- Draws together the two halves of a double-ended bevel gear in a robot wrist and preloads the bearings on them.
- Datum: the seat in the first half, at the bottom of a recess 45.2 mm wide and 3.7 mm deep. Nothing may stand out of the recess, where another gear meshes.
- From the seat a 34.2 mm bore leads to the joint at 23 mm. The second half has an M34 × 1 thread from 23 to 37 mm.
- The halves meet in radial 90° V-teeth at 18.5 mm mean radius and carry 170 N m at peak.
- Hoses pass through the middle, in two guides that come in from either end and stand still while the tie turns. Each guide is 29.4 mm in diameter and seals with an O-ring of 2 mm cord in a 30 mm bore.
- Surroundings: grease.
- 800 a year.

The V-teeth try to part under torque: 170 / 0.0185 = 9.2 kN round the circle and, on 45° flanks, as much along the axis. A bolt in the middle would block the hoses, so the tie is a hollow screw.

Bore and thread leave a thin wall. Between 30 mm and the thread's root at 32.77 mm there are 137 mm², so 9.2 kN alone gives 67 MPa. That leaves ample room for preload in 42CrMo4.

The head is 44.6 mm across and 3.5 mm high and stays 0.2 mm below the recess's rim. Four 6 mm notches take a socket, since there is no height for a hexagon. The shank ends 35 mm from the seat, so 12 mm of thread engage. The bore is finished smooth, to Ra 0.8, for the O-rings, with a chamfer of 1.5 mm at the head and one of 0.7 mm at the threaded end to lead the rings in. The tie is turned and blackened.

The part in FreeCAD (millimetres):

```python
"""Idler tie. The seat under its head lies at z = 14, and the shank points to +z."""

import math
import FreeCAD as App
import Part
from FreeCAD import Vector


def notches(z, inner, outer, width, depth, count):
    """Radial slots with round ends, evenly spaced from +X, that reach from one radius to another."""
    r = width / 2
    start, end = inner + r, outer + r
    outline = Part.Wire([
        Part.Arc(Vector(start, r, z), Vector(inner, 0, z), Vector(start, -r, z)).toShape(),
        Part.LineSegment(Vector(start, -r, z), Vector(end, -r, z)).toShape(),
        Part.Arc(Vector(end, -r, z), Vector(end + r, 0, z), Vector(end, r, z)).toShape(),
        Part.LineSegment(Vector(end, r, z), Vector(start, r, z)).toShape(),
    ])
    slot = Part.Face(outline).extrude(Vector(0, 0, depth))
    return [slot.rotated(Vector(0, 0, 0), Vector(0, 0, 1), i * 360 / count) for i in range(count)]


TIE_THREAD = 34
TIE_BORE = 30


def eased(profile):
    """A half section (r, z) in which a third number breaks that corner."""
    points = []
    for before, (r, z, *size), after in zip(profile[-1:] + profile[:-1], profile, profile[1:] + profile[:1]):
        for other in (before, after) if size else ():
            share = size[0] / math.dist((r, z), other[:2])
            points.append((r + (other[0] - r) * share, z + (other[1] - z) * share))
        if not size:
            points.append((r, z))
    return points


def turned(profile):
    points = [Vector(r, 0, z) for r, z in eased(profile)]
    face = Part.Face(Part.makePolygon(points + points[:1]))
    return face.revolve(Vector(0, 0, 0), Vector(0, 0, 1), 360)


IDLER_TIE = [(TIE_BORE / 2, 10.5, 1.5), (22.3, 10.5, 0.4), (22.3, 14), (TIE_THREAD / 2, 14), (TIE_THREAD / 2, 49, 0.6), (TIE_BORE / 2, 49, 0.7)]  # M34 x 1: draws an idler's halves together and preloads its bearings
TIE_NOTCHES = notches(10.5, 19, 22.3, 6, 3.5, 4)

result = turned(IDLER_TIE).cut(TIE_NOTCHES)
Part.show(result)
```
